We need the coupling nut that pulls a vacuum gauge onto a chamber port, 1,500 a year. Heights are from the crown of the gauge's sealing bead, positive toward the gauge.

- Port: male 7/8-14 UNF, stainless steel. The nut's mouth lies at -14.2.
- Gasket: 19.8 mm across, from -0.7 to 0. The nut has to centre it.
- Gauge stem: head 18.8 mm across, then a collar 20.1 mm across whose back face, at +5.1, takes the pull. Behind it the neck is 15.2 mm across.
- A plate closes the stem at +34.8. The nut must slide back far enough to bare the bead.

It is tightened an eighth of a turn past finger tight with a 27 mm spanner, and undone many times. Helium must be able to reach the joint for leak testing.

Stainless on stainless under load tends to seize, so the nut is 316 with 5 µm of silver on the thread. The flats are milled on bar, then the rest is turned.

The thread is 12.5 mm deep and ends 1.7 mm short of the bead. From there the bore is plain, 20.4 mm across, which leaves the gasket 0.3 mm a side. There is no relief groove, because the gasket could catch in one.

The shoulder sits at +5.1 with a 15.5 mm back bore, clear of the neck. Its chamfer leaves a bearing 2.0 mm wide on the collar, backed by 3.1 mm of metal. Overall length is 22.4 mm, so the nut can slide 26.6 mm and its mouth ends 12.4 mm behind the bead.

Two 2 mm holes, in opposite flats, open beside the stem's head for the helium probe.

The part in CadQuery (millimetres):

```python
"""Nut. Its mouth is at z = 0 and the crown of the sealing bead, the brief's datum, at z = 14.2; +z points toward the gauge."""

from math import cos, radians, tan
import cadquery as cq

EDGE = 0.3  # chamfer on the thread's mouth, the back end's rim and both ends of the back bore
NUT_AF, NUT_L, NUT_HEX_L, NUT_COLLAR_D, NUT_BACK_BORE = 27, 22.4, 19, 26.5, 15.5
THREAD_D = 22.23
THREAD_CORE = 20.4
THREAD_L = 12.5
SNIFF_D, SNIFF_Z = 2, 15.5  # leak-test holes in two flats
BEAD_Z = 14.2
COLLAR_END = 5.1


def section(*corners):
    """Half section of a round piece, from (diameter, height) corners."""
    return cq.Workplane("XZ").polyline([(d / 2, z) for d, z in corners]).close()


cone_d = 32
drop = (cone_d - NUT_COLLAR_D) / 2 * tan(radians(30))
shoulder = BEAD_Z + COLLAR_END

body = section(
    (THREAD_D + 2 * EDGE, 0),
    (NUT_COLLAR_D, 0),
    (cone_d, drop),
    (cone_d, NUT_HEX_L - drop),
    (NUT_COLLAR_D, NUT_HEX_L),
    (NUT_COLLAR_D, NUT_L - EDGE),
    (NUT_COLLAR_D - 2 * EDGE, NUT_L),
    (NUT_BACK_BORE + 2 * EDGE, NUT_L),
    (NUT_BACK_BORE, NUT_L - EDGE),
    (NUT_BACK_BORE, shoulder + EDGE),
    (NUT_BACK_BORE + 2 * EDGE, shoulder),
    (THREAD_CORE, shoulder),
    (THREAD_CORE, THREAD_L),
    (THREAD_D, THREAD_L),
    (THREAD_D, EDGE),
).revolve(360, (0, 0), (0, 1))

hexagon = (
    cq.Workplane("XY")
    .polygon(6, NUT_AF / cos(radians(30)))
    .extrude(NUT_L)
    .rotate((0, 0, 0), (0, 0, 1), 30)
)
sniff = cq.Workplane("YZ").center(0, SNIFF_Z).circle(SNIFF_D / 2).extrude(NUT_AF, both=True)

result = body.intersect(hexagon).cut(sniff)
```
